A spraying drone carries two radars low at its front. One looks ahead, 20° above level; the other looks straight down to measure height. A single part has to hold both at these angles.

Datum: the centre of the forward radar's lead, x across, y up along its mounting face.
- Forward radar: 70 x 66 mm, 85 g, M3 threads in its back at x = ±25, y = -13 and 17. The lead, 3.5 mm thick, leaves through a round boss on the back, 9 mm across and 7 mm long.
- Two plastic clamps behind it, with flat faces 12 mm wide at x = ±44. They take 3.5 mm screws at y = 5 and 25.
- Height radar: 64 x 50 mm, 60 g, M3 threads in its underside at ±27 mm. A 38 mm square window projects 4 mm downward and needs a clear view.

Expect rotor vibration, rain and mud. 300 a year.

Both radars need a flat seat, and the angle between the seats is fixed. That is one sheet with one bend, and at 300 a year laser and press brake need no tooling.

The upright plate is 108 x 74 mm, wide enough for the clamps on both sides of the forward radar. It has a 12 mm hole for the lead. The shelf is bent back through 110° from the plate's lower edge: 90° plus the 20° of tilt. So it lies level when the plate leans back.

The shelf is 76 mm wide and has a 40 mm square window, through which the height radar looks down. The bend starts right at the plate's edge, so the wider plate needs no relief notches.

I use 5052-H32, 1.9 mm thick, because it takes an inside radius of 2 mm; 6061-T6 would be likely to crack there. For 145 g of radars this thickness is ample.

The part in OpenSCAD (millimetres):

```openscad
// Radar bracket. The origin is the middle of the plate's back face, 5 below the centre of the forward radar's lead; z points out toward that radar.

$fn = 96;
eps = 0.01;

CLEAR_3 = 3.4;
RADAR_TILT = 20;
RADAR_PLATE = [108, 74, 8];
RADAR_CLAMP_X = 44;
RADAR_CLAMP_SCREWS = [10, 30];
RADAR_SCREWS = [for (x = [-25, 25], y = [-8, 22]) [x, y]];
RADAR_LEAD = [0, 5];
SHELF_W = 76;
SHELF_L = 76;
SHELF_WINDOW = 40;
SHELF_MID = 46;
SHELF_SCREWS = [-27, 27];
SHELF_R = 6;
SHEET_T = 1.9;
SHEET_R = 2;

edge = -RADAR_PLATE[1] / 2;

module rounded_rectangle(w, h, r) {
    offset(r = r) square([w - 2 * r, h - 2 * r], center = true);
}

module holes(places, d) {
    for (p = places) translate(p) circle(d = d);
}

// The plate of the radar bracket, flat.
module plate() {
    difference() {
        union() {
            rounded_rectangle(RADAR_PLATE[0], RADAR_PLATE[1], RADAR_PLATE[2]);
            // laps into the bend
            translate([-SHELF_W / 2, edge - eps]) square([SHELF_W, 1]);
        }
        holes(RADAR_SCREWS, CLEAR_3);
        holes([RADAR_LEAD], 12);
        holes([for (side = [-1, 1], y = RADAR_CLAMP_SCREWS) [side * RADAR_CLAMP_X, y]], 4);
        holes([[-46, -24], [46, -24]], 4);
    }
}

// Its shelf, flat, from the bend at y = 0.
module shelf() {
    difference() {
        hull() {
            // laps into the bend
            translate([-SHELF_W / 2, -eps]) square([SHELF_W, 1]);
            for (side = [-1, 1])
                translate([side * (SHELF_W / 2 - SHELF_R), SHELF_L - SHELF_R]) circle(SHELF_R);
        }
        translate([0, SHELF_MID]) rounded_rectangle(SHELF_WINDOW, SHELF_WINDOW, 5);
        holes([for (x = SHELF_SCREWS) [x, SHELF_MID]], CLEAR_3);
    }
}

// The bend about the x axis, from +z over -y.
module bend() {
    rotate([180, -90, 0])
        rotate_extrude(angle = 90 + RADAR_TILT)
            translate([SHEET_R, -SHELF_W / 2]) square([SHEET_T, SHELF_W]);
}

union() {
    linear_extrude(SHEET_T) plate();
    translate([0, edge, -SHEET_R]) {
        bend();
        // z up from the shelf, y to the rear
        rotate([90 + RADAR_TILT, 0, 0])
            translate([0, 0, SHEET_R])
                rotate([180, 0, 0])
                    translate([0, 0, -SHEET_T])
                        linear_extrude(SHEET_T) shelf();
    }
}
```
